A camera lead, 3.5 mm thick, has to pass up through the middle of a turning spindle without being twisted or rubbed. It slides up and down each time the mast moves. Design the guide that stands still inside the spindle.

Take the spindle's axis, and the height of the cable reel's outlet as zero. The reel is fixed beside the spindle. Its outlet faces the axis 54 mm away and has an M8 × 1 thread, 8 mm deep. The spindle has a 14 mm bore and runs from height 15 to 340. PTFE bushes with an 8.2 mm bore turn inside it from 17 to 27 and from 330 to 340. The lead should leave straight upward, just above the spindle. Speed is 75 rpm, load is only friction. Volume: 30 a year.

One bent tube does everything: its foot screws into the reel and holds it still, and its upright leg runs in the bushes. Stock 304 tube, 8 mm outside, fits both the bushes and the M8 × 1 thread. The 1.5 mm wall leaves nearly 0.9 mm of metal under that thread, and a 5 mm bore for the 3.5 mm lead.

The single 90° bend has a 16 mm radius on its centre line. It is straight again at height 16, 1 mm below the lower bush; a radius over 17 mm would run into it. For the lead, 16 mm is over four of its own diameters.

The foot reaches 62 mm from the axis, which fills the 8 mm thread. The top stands at 344, 4 mm above the spindle, so the lead never touches the turning edge.

Nothing sets where the reel's thread starts. If the tube were bent first and then screwed home, the leg might point anywhere; backed off until it is upright, it would stand up to 1 mm off the axis, and the bushes allow only 0.1 mm. So the thread is cut on the straight tube, which is screwed home in its own reel, marked on top, and only then bent to that mark, with the leg's centre line 54 mm from the outlet. Tube and reel stay a pair from then on.

The lead would drag over square edges at the ends of the bore, so both are rounded by 0.5 mm. At the foot's very end that leaves nearly 0.4 mm of metal under the thread, enough to seat in the reel.

The part in CadQuery (millimetres):

```python
"""Cable tube. Its foot, along x, is screwed into the reel; the lead slides in its smooth bore and leaves it straight upward."""

import cadquery as cq

SKIN_T = 3
BELLY_Z = 50
FLOOR_Z = BELLY_Z + SKIN_T
CASE_T = 62
BELLY_GAP = 8  # clearance between the machine's floor and the gearcase above it
MEMBER_Z = FLOOR_Z + BELLY_GAP + CASE_T
ROTOR_TOP = 398
THREAD_L = 10
SPINDLE_TOP = ROTOR_TOP + THREAD_L
TUBE_D = 8
TUBE_WALL = 1.5
BORE_EDGE_R = 0.5  # the lead slides over the bore's edge at both ends
TUBE_BEND = 16
TUBE_Z = MEMBER_Z - 55
TUBE_TOP = SPINDLE_TOP + 4
TUBE_THREAD = 8  # cut on the straight tube, which is marked in its own reel before it is bent
REEL_D = 80
REEL_OUT = 94
TUBE_OUT = REEL_OUT - REEL_D / 2 + TUBE_THREAD

path = (
    cq.Workplane("XZ")
    .moveTo(0, TUBE_TOP - TUBE_Z)
    .lineTo(0, TUBE_BEND)
    .tangentArcPoint((TUBE_BEND, 0), relative=False)
    .lineTo(TUBE_OUT, 0)
)

result = (
    cq.Workplane("XY")
    .workplane(offset=TUBE_TOP - TUBE_Z)
    .circle(TUBE_D / 2)
    .circle(TUBE_D / 2 - TUBE_WALL)
    .sweep(path)
    .faces(">Z or >X")
    .edges(cq.selectors.LengthNthSelector(0))
    .fillet(BORE_EDGE_R)
)
```
